- Upright of a lift truck's fixed mast stage, one on each side. The moving stage's rollers run inside it.
- Datum: the ground, and the rail's outer side face.
- Two rollers, 89 mm in diameter and 32 mm wide, 380 mm apart. The lower one travels from z = 145 to 1,695, the upper from z = 525 to 2,075.
- The moving stage begins 62 mm inward from the outer face. A plug on each roller's axis rubs on the rail 18 mm inside that face.
- Load: about 20 kN on each roller, in opposite directions, so 7.6 kN m on one rail.
- A side plate is welded to its rear from z = 95 to 760, with cross ties at 1,380 and 1,870.
- A lift cylinder's foot is welded to the outer face at z = 222 to 247 and presses down with about 18 kN.
- The moving stage's head comes down to z = 2,192.
- Greased tracks, indoor dust.
- 400 a year.

Rolled mast channel already has the shape that the rollers need, so the rail is simply sawn from it. A channel welded up from plate would need its tracks machined after it had warped.

The section is 126 × 55 mm with 18 mm walls. That leaves a 90 mm throat for the 89 mm rollers, and 7 mm between the flanges and the moving stage. Its section modulus fore and aft is about 110 cm³, so 7.6 kN m gives 69 MPa. Locally, 20 kN presses 18 mm out from the web. If about 80 mm of flange shares it, that adds some 83 MPa, well within S355.

It runs from z = 95 to 2,135. The rollers' rims reach 100 and 2,120 at the ends of travel, so they always stand fully on the track, and 57 mm remains under the head. The rail has no holes, because everything is welded to it.

The part in FreeCAD (millimetres):

```python
"""Outer rail."""

import FreeCAD as App
import Part
from FreeCAD import Vector

RAIL_W, RAIL_H, RAIL_WALL = 126, 55, 18
MAST_FOOT = 95
OUTER_TOP = 2135


def both_hands(*corners):
    """Corners of an outline that is symmetric about u = 0, from those of its right half."""
    return [*corners, *[(-c[0], *c[1:]) for c in corners[::-1] if c[0]]]


def flat(corners, z, thickness):
    """Extrudes a plan (x, y) upward from z."""
    points = [Vector(x, y, z) for x, y in corners]
    face = Part.Face(Part.makePolygon(points + points[:1]))
    return face.extrude(Vector(0, 0, thickness))


def rail_section():
    """Hot-rolled mast channel; its back lies on v = 0."""
    return both_hands((RAIL_W / 2, 0), (RAIL_W / 2, -RAIL_H), (RAIL_W / 2 - RAIL_WALL, -RAIL_H), (RAIL_W / 2 - RAIL_WALL, -RAIL_WALL))


result = flat(rail_section(), MAST_FOOT, OUTER_TOP - MAST_FOOT)
Part.show(result)
```
